Air pushes this piece both ways along a hard anodised aluminium barrel of 50.8 mm bore. Datum: its front face, toward the rod; z runs rearward.

- Rod: a 25.36 mm shank with a shoulder at z = 0, then a 3/4-16 UNF thread to z = 28 mm, screwed in and bonded.
- Stop tube: 38.1 mm outside, bears on the front face. Its rear end has a 32.5 mm bore, 11 mm deep, which must grip this piece.
- The cylinder's cap stops it at z = 28.6 mm. The cap touches only outside 38.1 mm diameter.
- Bought seals: two lip seals 41.3 × 50.8 × 4.8 mm, and a split PTFE band 6.35 × 1.59 mm.
- Push 3.5 kN at 17.2 bar; end-stop blows estimated at 9 kN; side load 122 N.
- It moves with the load, so keep it light.
- 1,000 a year.

Aluminium 6061-T6 keeps it light, but must never rub the aluminium barrel. The body is therefore 50.3 mm across, and the PTFE band stands 0.2 mm proud to carry the side load: 122 N / 322 mm² = 0.38 MPa.

The band's groove sits midway, with a lip-seal groove on each side, one for each direction of pressure.

In front, a hub 9.5 mm long and 32.58 mm across presses into the stop tube with 0.08 mm of interference. It is shorter than the tube's bore is deep, so the tube seats on the piston's face. Inside the hub, a 25.4 mm pilot lines the piston up on the shank. Push passes through the rod's shoulder, where a blow gives 9,000 N / 149 mm² = 60 MPa.

Hub, grooves, pilot and thread are turned in one chucking to run true. Two 4.8 mm spanner holes in the rear face take the tightening torque.

The part in CadQuery (millimetres):

```python
"""Piston."""

import cadquery as cq

IN = 25.4
BORE = 2 * IN
LEAD_IN = 0.5
ROD_THREAD = 3 / 4 * IN
PISTON_D, PISTON_L = BORE - 0.5, 1.125 * IN
PISTON_LAND = 3
PILOT_D = 1 * IN  # takes the end of the rod, through the hub
CUP_GROOVE_L = 5.5
PISTON_CUP_ID = 1.625 * IN
BAND_T = 1 / 16 * IN
BAND_GROOVE_D, BAND_GROOVE_L = BORE - 2 * BAND_T - 0.1, 6.5
SPANNER_D, SPANNER_L, SPANNER_SPACING = 4.8, 6, 1.25 * IN
STOP_SEAT_D = 32.5
HUB_D, HUB_L = STOP_SEAT_D + 0.08, 3 / 8 * IN  # a press fit in the stop tube


def half_section(*points):
    """A closed outline of (radius, z) points, to be revolved about z."""
    return cq.Workplane("XZ").polyline(points).close()


def ring_section(inner_d, outer_d, z, length):
    return half_section((inner_d / 2, z), (outer_d / 2, z), (outer_d / 2, z + length), (inner_d / 2, z + length))


def round_edges(part, d, z):
    """The circles of diameter d at height z."""
    return part.edges("%CIRCLE").filter(lambda e: abs(e.radius() - d / 2) < 1e-3 and abs(e.Center().z - z) < 1e-3)


def piston_grooves():
    """Floor diameter, start and width of the grooves for cup, wear band and cup."""
    return [(PISTON_CUP_ID, PISTON_LAND, CUP_GROOVE_L),
            (BAND_GROOVE_D, (PISTON_L - BAND_GROOVE_L) / 2, BAND_GROOVE_L),
            (PISTON_CUP_ID, PISTON_L - PISTON_LAND - CUP_GROOVE_L, CUP_GROOVE_L)]


piston = half_section((PILOT_D / 2, -HUB_L), (HUB_D / 2, -HUB_L), (HUB_D / 2, 0), (PISTON_D / 2, 0),
                      (PISTON_D / 2, PISTON_L), (ROD_THREAD / 2, PISTON_L), (ROD_THREAD / 2, 0),
                      (PILOT_D / 2, 0)).revolve(360, (0, 0, 0), (0, 1, 0))
for d, z in ((PILOT_D, -HUB_L), (HUB_D, -HUB_L), (PISTON_D, 0), (PISTON_D, PISTON_L), (ROD_THREAD, 0), (ROD_THREAD, PISTON_L)):
    piston = round_edges(piston, d, z).chamfer(LEAD_IN)
for floor_d, z, width in piston_grooves():
    piston = piston.cut(ring_section(floor_d, PISTON_D, z, width).revolve(360, (0, 0, 0), (0, 1, 0)))
piston = (
    piston.faces(">Z").workplane(origin=(0, 0, PISTON_L))
    .polarArray(SPANNER_SPACING / 2, 0, 360, 2)
    .hole(SPANNER_D, SPANNER_L)
)

result = piston
```
